A hoop of 8 mm round steel bar holds up the foam chest of a dinosaur figure, and one member must carry it from the frame. The frame offers two 40 mm square tubes, running lengthwise with their centres 110 mm to either side of the middle plane and their undersides level. Just below them the hoop's sides stand upright, with the bar's centre about 305 mm from the middle plane. A visitor leaning on the flank can load one end with 300 N in any direction. It works in damp air under the hide; 60 a year.

One straight tube laid across beneath both frame tubes reaches the two sides of the hoop at once, and needs only two square saw cuts. The hoop's bar lies against its side near each end, so nothing has to be notched.

It is about 615 mm long and ends 2 mm beyond the middle of the bar, which leaves room for the weld. From the outer face of the frame tube to the bar is about 175 mm, so 300 N makes 53 N m. A 20 x 2 mm tube has a section modulus of 464 mm³, which gives 114 MPa. Round tube is equally strong whichever way the visitor pushes. S355 matches the frame, and the stay is welded and painted with it.

CAD program (FreeCAD, mm):

```python
"""Torso stay G: the cross tube that carries the chest's hoop.

It is drawn along x, from its right end at x = 0. On the figure it lies across, with half its length to either side of the middle plane.
"""

import FreeCAD as App
import Part
from FreeCAD import Vector

STAY_TUBE = (20, 2)  # across, wall
length = 614

across, wall = STAY_TUBE
way = Vector(1, 0, 0)
outside = Part.makeCylinder(across / 2, length, Vector(0, 0, 0), way)
bore = Part.makeCylinder(across / 2 - wall, length + 2, Vector(-1, 0, 0), way)

result = outside.cut(bore)
Part.show(result)
```
